Two upright posts stand at the rear corners of a delivery robot's frame, one on each side. At 2,000 robots a year that makes 4,000 posts.

Datum: mid-height; distances forward from the frame's rear face and outward from the shelves' sides.

- Height 680 mm.
- Three shelves bear on the inner side. M4 screws, 24 mm forward, at -333.5, -17.5 and +333.5; up to 150 N each in braking.
- Two cross bars lie on the rear face: M4 threads 12.5 mm outward, at ±131.
- A side panel hangs outside, sliding 8 mm forward on headed studs that end 37 mm forward at ±280. Shoulders are up to 6.3 mm across and 2.3 long, heads 9 across and 2 high. Nothing may project inward.
- The panel's clamping screw, M4, passes from inside, 37 mm forward at -54, with room for the panel to settle.
- Room outward: 26 mm.
- Indoor air.

The post needs one face for the shelves and panel and another for the cross bars, which is an angle. Stock 6061 angle, 50 × 20 × 5 mm, has both, so I saw it to 680 mm and pay for no die. At 150 N a screw the load is slight.

The 5 mm wall comes from the studs. Each keyhole leaves a 2 mm lip outside and has a 3 mm pocket behind it. The head sinks in and ends 0.7 mm below the inner face, clear of everything inside. The slot is 6.5 mm wide and the entry 10.5 mm.

Left and right posts could differ, but nearly all the holes already lie symmetrically about mid-height. I repeat the middle shelf's hole at +17.5 and the clamping screw's at +54. The same post then serves the other side, turned round. That costs two spare holes and saves a second part.

The clamping screw's hole is 6 mm, so the panel can settle on its studs first. The cross bars' holes are tapped M4.

The model, in OpenSCAD:

```openscad
// Rear post.

$fn = 96;
eps = 0.01;

WALL = 3;
SIDES = [1, -1];
// the side panel's studs slide forward in keyholes, and a screw from inside clamps it
KEY_SLIDE = 8;
KEY_SLOT = 6.5;
KEY_ENTRY = 10.5;
KEY_LIP = 2;
KEY_PAST = 0.5;
CABIN_UPPER = 625;  // floor
CABIN_LOWER = 309;
LINER_PAD = [20, 340, 4];
FRAME_X = 163.5;
FRAME_REAR_Y = 202;
SHELF_NUT = 11.5;
SHELF_Z = [CABIN_LOWER - WALL - LINER_PAD[2], CABIN_UPPER - WALL - LINER_PAD[2], 946];  // bottom, middle, top: the face away from the flanges
SHELF_WAY = [-1, -1, 1];
SHELF_SCREW_Y = 178;
POST_Z = [284, 964];
ANGLE = [50, 20, 5];
BAR_Z = [493, 755];
BAR_SCREW_X = 176;
BAR_HOLE = 4;
STUDS = [[165, 344], [165, 904]];
SIDE_SCREW = [165, 570];  // the screw only clamps; it is reached through the bay between the cabins
SIDE_SCREW_HOLE = 6;
CLEAR_M4 = 4.5;

POST_MID = (POST_Z[0] + POST_Z[1]) / 2;

long = ANGLE[0];
short = ANGLE[1];
t = ANGLE[2];

function shelf_nut_z(i) = SHELF_Z[i] + SHELF_WAY[i] * SHELF_NUT;

// Along the post from its middle: shelf and side shell screws with their holes' sizes
screws = concat(
    [for (i = [0 : 2]) [FRAME_REAR_Y - SHELF_SCREW_Y, shelf_nut_z(i) - POST_MID, CLEAR_M4]],
    [[FRAME_REAR_Y - SIDE_SCREW[0], SIDE_SCREW[1] - POST_MID, SIDE_SCREW_HOLE]]
);

module key_slot(width, past) {
    hull()
        for (y = [-past, KEY_SLIDE])
            translate([0, y]) circle(d = width);
}

// About the stud as it sits; the head enters at +y.
module keyhole(past = KEY_PAST) {
    key_slot(KEY_SLOT, past);
    translate([0, KEY_SLIDE]) circle(d = KEY_ENTRY);
}

// In a wall that lies below z = 0: a pocket for the stud's head leaves the lip.
module sunk_keyhole(wall, past = KEY_PAST) {
    translate([0, 0, -wall - eps])
        linear_extrude(wall + 2 * eps) keyhole(past);
    translate([0, 0, KEY_LIP - wall])
        linear_extrude(wall - KEY_LIP + eps) key_slot(KEY_ENTRY, past);
}

module hole(d) {
    translate([0, 0, -eps]) cylinder(d = d, h = t + 2 * eps);
}

difference() {
    linear_extrude(POST_Z[1] - POST_Z[0], center = true)
        polygon([[0, 0], [short, 0], [short, t], [t, t], [t, long], [0, long]]);

    // shelf and side shell screws, both ways round
    for (s = screws, k = SIDES)
        translate([0, s[0], k * s[1]])
            rotate([0, 90, 0]) hole(s[2]);

    // keyholes
    for (s = STUDS)
        translate([0, FRAME_REAR_Y - s[0], s[1] - POST_MID])
            rotate([180, 90, 0]) sunk_keyhole(t);

    // cross bar screws
    for (z = BAR_Z)
        translate([BAR_SCREW_X - FRAME_X, 0, z - POST_MID])
            rotate([-90, 0, 0]) hole(BAR_HOLE);
}
```
